Needed: the part that keeps the ratchet knob of a depth micrometer in place and backs up its spring. Heights are from the seat on the ratchet's fixed half.

- Seat: flat, 5 mm across, with an M2.5 × 0.45 thread 4.7 mm deep in a hole 5.4 mm deep.
- A toothed bush with a 3.6 mm bore turns around the part. Its back face is at 4.25 mm and lifts 0.35 mm at each click.
- Coil spring on the bush: 5 mm outside, 4.2 mm inside. It must be held 4.3 mm long, and pushes with up to 2.8 N.
- The knob's bore around the spring is 6.0 mm and ends at 11.3 mm. Nothing may stick out of it.
- It must be removable for cleaning with a common tool.
- 3,000 a year.

The spring's length sets the ratchet's force, so it should not depend on how far a screw is turned. I use a shoulder screw: its 3.4 mm shank lands on the seat around the M2.5 thread and stays tight there.

The shank is 8.55 mm long, which is 4.25 mm to the bush's back plus 4.3 mm of spring. It runs free in the 3.6 mm bush and keeps the coil roughly centred.

A 5.9 mm head covers the whole spring and fills the knob's 6 mm bore with 0.05 mm to spare at each side. It is 2.5 mm high and ends at 11.05 mm, just below the knob's end. A slot 1 mm wide and 0.9 mm deep takes a plain screwdriver.

The threaded end is 4 mm long, with a 1 mm relief under the shoulder so that the shank seats fully. It is turned from 11SMnPb30 bar and chromed; 3,000 a year do not justify heading tools.

The part in CadQuery (millimetres):

```python
"""Ratchet screw."""

import cadquery as cq

EDGE = 0.3
KNOB_TOP_BORE = 6
KNOB_PLAY = 0.1
RECESS_DEPTH = 0.3
TOOTH_H = 0.35
BUSH_L = 3.6
COIL_L = 4.3
PIN_D = 3.4
PIN_M = 2.5
PIN_THREAD_L = 4
PIN_NECK_D = 1.9
PIN_NECK_L = 1
PIN_HEAD_D, PIN_HEAD_L, SLOT_W, SLOT_DEPTH = KNOB_TOP_BORE - KNOB_PLAY, 2.5, 1, 0.9
PIN_L = RECESS_DEPTH + TOOTH_H + BUSH_L + COIL_L


def section(*points):
    """Half the section of a turned piece, from (diameter, height) points."""
    return cq.Workplane("XZ").polyline([(d / 2, z) for d, z in points]).close()


top = PIN_L + PIN_HEAD_L
screw = section(
    (0, -PIN_THREAD_L), (PIN_NECK_D, -PIN_THREAD_L), (PIN_M, EDGE - PIN_THREAD_L), (PIN_M, -PIN_NECK_L),
    (PIN_NECK_D, -PIN_NECK_L), (PIN_NECK_D, 0), (PIN_D, 0), (PIN_D, PIN_L), (PIN_HEAD_D, PIN_L), (PIN_HEAD_D, top - EDGE),
    (PIN_HEAD_D - 2 * EDGE, top), (0, top)).revolve(360, (0, 0, 0), (0, 1, 0))
slot = cq.Workplane("XY", origin=(0, 0, top)).box(2 * PIN_HEAD_D, SLOT_W, 2 * SLOT_DEPTH)

result = screw.cut(slot)
```
